- Upper half of a plain shaft bearing in a small water pump; it comes off to lift the shaft out. Datum: shaft axis, which lies in the joint plane; y runs across the shaft.
- Journal: 9.96 mm steel, 300 rpm, oiled by hand from above.
- Lower half: grey iron, 15 mm long, with M4 threads at y = ±17 for 10 mm cheese-head screws that need at least 4 mm in the iron.
- Two 3 mm dowels stand 2.5 mm out of the joint at y = -8.5 and +10. Their spacing varies by 0.03 mm.
- A rotating hub runs 0.1 mm from the outer end face with the shaft centred; the shaft's 0.2 mm end float lets it touch.
- Worst load 90 N, in any direction across the shaft.
- Must return to the same position after removal, one way round only.
- Two per pump, 600 a year.

Repeatable position matters more than strength here: 90 N over a 10 x 15 mm bearing is 0.6 MPa. I use sand-cast grey iron, matching the lower half so that both ream alike, and paint the outside black. The end faces are machined to the 15 mm length and stay bare, because the hub can touch the outer one.

One dowel enters a 3 mm reamed hole. The other enters a slot 4 mm long and 3.04 mm wide, which allows 0.5 mm each way along y and so absorbs the spacing error. Both are 3 mm deep, so the dowels don't bottom. Their unequal distances from the axis prevent reversed fitting.

The ears are 5.5 mm thick, leaving 4.5 mm of each screw in the iron. A tapered boss rises 16 mm above the axis, with a 5.5 mm cup feeding a 2 mm oil hole. The 10 mm bore is reamed with the cap screwed to its own lower half, and the two stay a pair. A pump's two caps are alike, and each also fits the other's dowels, where its half of the bore may not line up. So before they are first parted, I have one cap and its lower half stamped 1, and the other pair 2. The figures are 2 mm high and stand on the rounded ends of the ears at y = -17, just above and below the joint, because a burr on the outer end face could rub on the hub. I ask the lower half's designer to show its figure there too. Caps of other pumps also fit, so each pump keeps its own two.

CAD program (FreeCAD, mm):

```python
"""Bearing cap: reamed with its own lower half, and stamped 1 or 2 with it on the ends of the front ears."""

import math
import FreeCAD as App
import Part
from FreeCAD import Vector

M4 = 4
CLEAR = {M4: 4.5}  # clearance holes
REAM, REAM_SHORT = 0.2, 0.7  # a reamer's stock, and how far it stops short of the drill
PLAY = 0.04  # running fits, off the shaft
SHAFT_D = 10
HEAD_L = 15
HEAD_R = 9.5
EAR_Y = 17
EAR_R = 5.7
EAR_SWELL = 0.5
EAR_T = 5.5
DOWEL_D = 3
DOWEL_HOLE_L = 3
DOWEL_Y = (-8.5, 10)  # unequal, so that a cap goes on one way round
DOWEL_SLOT_L, DOWEL_SLOT_W = 4, DOWEL_D + PLAY  # the rear dowel slips into a slot of the cap, which takes up the scatter of the dowels' distance
OIL_D0, OIL_D1, OIL_Z0, OIL_Z, CAP_ROUND = 11.5, 8.5, 7, 16, 0.8
OIL_HOLE, OIL_CUP = 2, 5.5

X, Z = Vector(1, 0, 0), Vector(0, 0, 1)


def blind_hole(d, depth, drill_d, drill_depth, point=140):
    """Tapped or reamed down from z = 0, over a deeper drilled hole with its point."""
    tip = -drill_depth - drill_d / 2 * math.tan(math.radians(90 - point / 2))
    profile = [(0, 0), (d / 2, 0), (d / 2, -depth), (drill_d / 2, -depth), (drill_d / 2, -drill_depth),
               (0, tip), (0, 0)]
    wire = Part.makePolygon([Vector(x, 0, z) for x, z in profile])
    return Part.Face(wire).revolve(Vector(0, 0, 0), Z, 360)


def reamed_hole(d, depth):
    return blind_hole(d, depth, d - REAM, depth + REAM_SHORT)


def ears(height, edge):
    """The two screw ears of a bearing with their drafted web, up from the joint face."""
    tip, middle = EAR_Y + EAR_R, EAR_R + EAR_SWELL
    outline = [(middle, 0), (EAR_R, tip), (-EAR_R, tip), (-middle, 0), (-EAR_R, -tip), (EAR_R, -tip), (middle, 0)]
    body = Part.Face(Part.makePolygon([Vector(x, y, 0) for x, y in outline])).extrude(Vector(0, 0, height))
    corners = [e for e in body.Edges
               if abs(e.CenterOfMass.z - height / 2) < 0.01 and abs(e.CenterOfMass.y) > EAR_Y]
    body = body.makeFillet(EAR_R - 0.1, corners)
    top = max(body.Faces, key=lambda f: f.CenterOfMass.z)
    return body.makeFillet(edge, top.Edges)


def cap_casting(length=HEAD_L):
    boss = Part.makeCone(OIL_D0 / 2, OIL_D1 / 2, OIL_Z - OIL_Z0, Vector(0, 0, OIL_Z0))
    left, right = Vector(-length / 2, -HEAD_R, 0), Vector(-length / 2, HEAD_R, 0)
    arc = Part.Arc(left, Vector(-length / 2, 0, HEAD_R), right).toShape()
    head = Part.Face(Part.Wire([arc, Part.makeLine(right, left)])).extrude(Vector(length, 0, 0))
    body = head.fuse(ears(EAR_T, CAP_ROUND)).removeSplitter()
    # the seams between the ears and the round head
    seams = [e for e in body.Edges
             if e.CenterOfMass.z > 1 and 7 < abs(e.CenterOfMass.y) < HEAD_R]
    body = body.makeFillet(CAP_ROUND, seams)
    body = body.fuse(boss).removeSplitter()
    rim = max(body.Edges, key=lambda e: e.CenterOfMass.z)
    return body.makeFillet(CAP_ROUND, [rim])


shaft = Part.makeCylinder(SHAFT_D / 2, HEAD_L, Vector(-HEAD_L / 2, 0, 0), X)
dowel_hole = (
    reamed_hole(DOWEL_D, DOWEL_HOLE_L)
    .rotated(Vector(0, 0, 0), X, 180)
    .translated(Vector(0, DOWEL_Y[0], 0))
)

slot_r = DOWEL_SLOT_W / 2
y0 = DOWEL_Y[1] - DOWEL_SLOT_L / 2 + slot_r
y1 = DOWEL_Y[1] + DOWEL_SLOT_L / 2 - slot_r
dowel_slot = Part.Face(Part.Wire([
    Part.makeLine(Vector(slot_r, y0, 0), Vector(slot_r, y1, 0)),
    Part.Arc(Vector(slot_r, y1, 0), Vector(0, y1 + slot_r, 0), Vector(-slot_r, y1, 0)).toShape(),
    Part.makeLine(Vector(-slot_r, y1, 0), Vector(-slot_r, y0, 0)),
    Part.Arc(Vector(-slot_r, y0, 0), Vector(0, y0 - slot_r, 0), Vector(slot_r, y0, 0)).toShape(),
])).extrude(Vector(0, 0, DOWEL_HOLE_L))

screw_holes = [Part.makeCylinder(CLEAR[M4] / 2, OIL_Z, Vector(0, y, 0)) for y in (EAR_Y, -EAR_Y)]
oil_hole = Part.makeCylinder(OIL_HOLE / 2, OIL_Z)
oil_cup = Part.makeCone(0, OIL_CUP / 2, OIL_CUP / 2, Vector(0, 0, OIL_Z - OIL_CUP / 2))

cap = cap_casting()
for tool in [shaft, *screw_holes, dowel_hole, dowel_slot, oil_hole, oil_cup]:
    cap = cap.cut(tool)

result = cap.removeSplitter()
Part.show(result)
```
